Air leaving a robot vacuum's fan must cross into a fixed duct without blowing into the body, though the two parts are screwed down separately and never meet exactly. From the lower left corner of the fan's outlet, its face is 17 mm wide and 22 mm high with an opening 13 mm wide from 2 to 17 mm up; the duct's mouth opposite is 17 mm wide and 21.2 mm high, open over the middle 14.2 mm from 1.6 to 19.8 mm up. The gap between them is 2.1 mm at the bottom and 2.3 mm at the top, a wall stands about 2 mm beyond the left edge, the pressure is at most 1,500 Pa, and 100,000 are needed a year.

Soft foam takes up the uneven gap and keeps the fan's hum out of the duct. At 3 mm thick it is squeezed by 30% at the bottom and 23% at the top, enough to seal without pushing the duct away.

It is a plain frame, die-cut from self-adhesive sheet and stuck to the duct before assembly. The frame measures 18.5 × 22 mm outside. It overhangs by 0.5 mm on the left, where the wall is near, and by 1 mm on the right, so a small misplacement still covers both rims.

The hole is 13 × 16.4 mm. Its width matches the fan's opening, so the sides don't narrow the stream. The sides of the frame are 2.4 to 3.2 mm wide, which covers the duct's thin walls and still cuts and peels cleanly.

The part in build123d (millimetres):

```python
"""Exhaust gasket. The lower left corner of the fan's outlet is at x = -97, y = 38.6; y is up, and z runs from the fan to the duct."""

from functools import cache
from build123d import *

WALL = 2
DRAFT = 0.6
BAY_WALL_Z = 62
FAN_AT = (-68, 12)
FAN_D = 58
FAN_H = 22
FAN_GAP = 1.4
SNOUT_W = 17
FAN_Z = BAY_WALL_Z - FAN_GAP
EXHAUST_Z = (FAN_Z - FAN_H, 58.4)


def rect(x0, x1, y0, y1, r=0):
    face = Face.make_rect(abs(x1 - x0), abs(y1 - y0), Plane(((x0 + x1) / 2, (y0 + y1) / 2, 0)))
    return face.fillet_2d(r, face.vertices()) if r else face


def prism(face, start, end, draft=DRAFT, on=Plane.XY):
    """An extrusion that is true to its outline at start and narrows toward end (widens, if the draft is negative)."""
    solid = Solid.extrude(Pos(0, 0, start) * face.face(), (0, 0, end - start))
    if draft:
        walls = [f for f in solid.faces() if abs(f.normal_at().Z) < 0.5]
        solid = solid.draft(walls, Plane((0, 0, start), z_dir=(0, 0, end - start)), draft)
    return on.location * solid


def listed(faces):
    return faces if isinstance(faces, list) else [faces]


def pad(faces, start, end, draft=DRAFT, on=Plane.XY):
    add([prism(face, start, end, draft, on) for face in listed(faces)])


SNOUT_X = (FAN_AT[0] - FAN_D / 2, FAN_AT[0] - FAN_D / 2 + SNOUT_W)
EXHAUST_GASKET_T = 3


def gasket(outer, inner, thickness):
    with BuildPart() as foam:
        pad(outer - inner, 0, thickness, 0)
    return foam.part


@cache
def make_exhaust_gasket():
    (left, right), (low, top) = SNOUT_X, EXHAUST_Z
    return gasket(rect(left - 0.5, right + 1, low, top + 2.2, 1), rect(left + WALL, right - WALL, low + 2.4, top - 1, 1), EXHAUST_GASKET_T)


result = make_exhaust_gasket()
```
